A spring holds the cam ring of a variable vane pump at full delivery until the set pressure is reached. This part carries the spring's force to the ring and slides with it, all shift long, in mineral oil.

Distances are from the pump's axis, along the spring:

- The hardened cam ring, 68 mm outside diameter, is touched at 32 mm. It moves out to 34, or in to 31.8 during setting.
- A fixed ring, 75.9 mm outside diameter, surrounds it and has an 11 mm window for this part.
- Beyond that ring the housing has a 28 mm bore.
- The spring is 22 mm outside, of 4 mm wire, and 39 mm long as fitted. Its far end rests at 82 mm. It pushes with up to 770 N.
- Leakage of about 1.8 L/min must pass from the cam ring's side to a drain outlet in the bore, at 68 mm.

One per pump, 400 a year.

The plunger is a cup with a nose. The spring sits 21 mm deep inside the cup, so the guide surrounds it and adds nothing to the housing's length there.

- **Nose.** It is 8 mm across, to pass the 11 mm window, and 7 mm long. That keeps the wide cup about 1 mm outside the fixed ring at full delivery.
- **Guide.** It is 27.96 mm across and 25 mm long, nearly as long as the bore is wide, so it does not tip and jam.
- **Cup.** The 23 mm bore leaves the spring 0.5 mm all round. The floor is 4 mm thick, and 770 N shears it at 770 / (π × 8 × 4) = 8 MPa.
- **Drain.** Four 3 mm holes in the floor give 28 mm², so 1.8 L/min passes at about 1 m/s.

Nose and guide rub constantly. I turn the part from 16MnCr5, case harden it 0.6 mm deep and grind it. The 2.5 mm cup wall keeps a tough core between its two hard skins. Inside corners at the nose and cup floor have 0.8 mm radii.

The model, in FreeCAD:

```python
"""Plunger. z runs outward along the spring from the nose's tip, which is 32 mm from the pump's axis at full delivery."""

import math
import FreeCAD as App
import Part
from FreeCAD import Vector

DOWN = Vector(0, 0, -1)
SPRING_BORE = 28
NOSE_D = 8
NOSE_L = 7
GUIDE_L = 25
CUP_BORE = 23
CUP_FLOOR = 4
CUP_R = 0.8


def polar(r, angle):
    return r * math.cos(math.radians(angle)), r * math.sin(math.radians(angle))


def turned(*profile):
    """A round body about z, from its corners as (diameter, z)."""
    points = [Vector(d / 2, 0, z) for d, z in profile]
    face = Part.Face(Part.makePolygon(points + points[:1]))
    return face.revolve(Vector(0, 0, 0), Vector(0, 0, 1), 360)


SLIDE_D = SPRING_BORE - 0.04
PLUNGER_L = NOSE_L + GUIDE_L
PLUNGER = [(NOSE_D - 1, 0), (NOSE_D, 0.5), (NOSE_D, NOSE_L), (SLIDE_D - 1, NOSE_L), (SLIDE_D, NOSE_L + 0.5), (SLIDE_D, PLUNGER_L - 0.5), (SLIDE_D - 1, PLUNGER_L)]
CUP = [(CUP_BORE, PLUNGER_L), (CUP_BORE, NOSE_L + CUP_FLOOR)]
PLUNGER_CUTS = [Part.makeCylinder(3 / 2, CUP_FLOOR + 1, Vector(*polar(6, a), NOSE_L + CUP_FLOOR), DOWN) for a in range(45, 360, 90)]  # pass the case drain

plunger = turned((0, 0), *PLUNGER, *CUP, (0, CUP[1][1]))
corners = [e for e in plunger.Edges if isinstance(e.Curve, Part.Circle)
           and any(abs(2 * e.Curve.Radius - d) < 0.01 and abs(e.Curve.Center.z - z) < 0.01 for d, z in (PLUNGER[2], CUP[1]))]
plunger = plunger.makeFillet(CUP_R, corners)
plunger = plunger.cut(PLUNGER_CUTS)

result = plunger
Part.show(result)
```
